The controls of a battery cart sit in a sheet-steel box that slides out for service. Its floor, front and back are one folded sheet; this part closes each open end. Datum: the middle of the box's length, on its underside.

- The folded sheet is 400 mm long and 226 mm high outside, with an outside bend radius of 4 mm.
- A flat 2 mm rim is welded on top, all round, for the lid's gasket.
- The lid's edge hangs down outside with 0.4 mm of play. Two M4 x 8 screws hold it, 140 mm to each side and 219 mm up.
- The lid comes off at every service. Nobody can hold a nut inside, as the box is full.
- The seams must keep out dust and mop water.
- It weighs on nothing but its own welds; the floor carries the apparatus.
- 120 a year.

The end has to match the folded sheet closely enough for a continuous, tight weld. It is a flat blank of 2 mm DC01, 400 x 226 mm, laser-cut. The two lower corners are rounded to 4 mm, like the outside of the bends, so no gap is left there. The upper corners stay square under the rim.

Two millimetres is too thin for an M4 thread that is used at every service, and a loose nut can't be held. So each screw gets a self-clinching nut, pressed into a 5.4 mm hole from inside. It leaves the outer face flat, and the lid's edge slides past. A weld bead would take up that edge's 0.4 mm of play, so the seam along the rim and the top 15 mm of the corner seams are ground flush outside.

The holes are 7 mm below the top edge, which leaves 3 mm between the nut's body and that edge. The blank has no folds; the welded floor, walls and rim stiffen it. Powder coating follows welding.

The model, in CadQuery:

```python
"""Box side. It stands on y = 0."""

import cadquery as cq

BOX_T = 2
BOX_R = 2
BOX_H = 226
BOX_DEPTH = 400
LID_SCREW_X = 140
LID_SCREW_DROP = 15
GASKET_T = 6
GASKET_SQUEEZE = 2
LID_TOP = BOX_H + 2 * BOX_T + GASKET_T - GASKET_SQUEEZE
CLINCH = (5.4, 0.9, 7.9, 2)  # M4 self-clinching nut: shank and body
SIDE_NUTS = [(x, LID_TOP - LID_SCREW_DROP) for x in (-LID_SCREW_X, LID_SCREW_X)]

side = (
    cq.Workplane("XY")
    .box(BOX_DEPTH, BOX_H, BOX_T, centered=(True, False, False))
    .edges("|Z")
    .edges("<Y")
    .fillet(BOX_T + BOX_R)
    .faces(">Z")
    .workplane(origin=(0, 0, 0))
    .pushPoints(SIDE_NUTS)
    .hole(CLINCH[0])
)

result = side
```
